A daffodil-shaped candlestick needs the flower's trumpet to catch wax and to hide the spring socket that grips the candle. Heights are from the underside of the trumpet's floor.

- It stands on a 5 mm shoulder, from which a 3 mm peg rises through the floor.
- The socket's flat floor lies inside, on the axis. Its six fingers reach 18 mm radius at about 33 mm height with a candle in. They need room to move, but should be stopped before they are bent too far.
- The candle is 22 mm across and its end is at 3 mm.
- At least 10 ml of wax must fit round it.
- A ring of petals, sloping at 45°, is pushed up from below against the bottom corner and braces it.
- The candle may burn out inside.
- Push on the socket: 98 N down, 17 N sideways.
- 2,000 needed a year.

Steel stands a burnt-out candle, and a round, open shape can be spun without press tools. The cup is therefore spun from 0.6 mm DC01.

Its floor is flat, to sit on the shoulder and carry the socket, and has a 3.2 mm hole for the peg. The outside corner has a 2.4 mm radius, a smooth place for the petals to bear on. The wall leans out about 12°, so it comes off the mandrel and leaves 1.6 mm beside the fingertips: room to spring, then a stop.

At 35 mm deep the cup hides the fingers. The mouth is 40 mm wide inside. That makes about 30 ml, less 12 ml of candle and about 1 ml for socket and rounded corner, so 17 ml is left for wax. The rim turns out to 44 mm, which stiffens the edge. How the thin floor takes the push has to be tested.

The model, in FreeCAD:

```python
"""Cup."""

import math

import FreeCAD as App
import Part
from FreeCAD import Vector

SHEET = 0.6  # thickness of the cup's steel
PLAY = 0.2
HEIGHT = 250
CUP_H, CUP_FLOOR_R = 35, 13.5  # its floor sits in the petals
CUP_MOUTH_R, CUP_LIP_R = 20, 22
PEG_D = 3
CUP_LINE = [(0, 0), (CUP_FLOOR_R, 0), (CUP_MOUTH_R + SHEET, CUP_H - SHEET), (CUP_LIP_R, CUP_H - SHEET + 0.2)]
CUP_BENDS = [2.4, 1.2]


def beside(line, thickness):
    """The line that runs at a distance on the left of a line of (radius, height)."""
    angles = [math.atan2(z1 - z0, r1 - r0) for (r0, z0), (r1, z1) in zip(line, line[1:])]
    points = []
    for (r, z), a, b in zip(line, angles[:1] + angles, angles + angles[-1:]):
        middle = (a + b) / 2
        reach = thickness / math.cos((b - a) / 2)
        points.append((r - reach * math.sin(middle), z + reach * math.cos(middle)))
    return points


line = CUP_LINE
bends = CUP_BENDS
thickness = SHEET
hole = PEG_D + PLAY

inside = beside(line, thickness)
outline = [Vector(r, 0, z) for r, z in line + inside[::-1]]
profile = Part.Face(Part.makePolygon(outline + outline[:1]))
shell = profile.revolve(Vector(0, 0, 0), Vector(0, 0, 1), 360)

# the floor bends towards the inside, the lip away from it
corners = line[1:-1] + inside[1:-1]
radii = bends + [bends[0] - thickness, bends[1] + thickness]
for (r, z), bend in zip(corners, radii):
    edges = [e for e in shell.Edges if isinstance(e.Curve, Part.Circle) and abs(e.Curve.Radius - r) < 0.001]
    shell = shell.makeFillet(bend, edges)

result = shell.cut(Part.makeCylinder(hole / 2, 2 * HEIGHT, Vector(0, 0, -HEIGHT)))
Part.show(result)
```
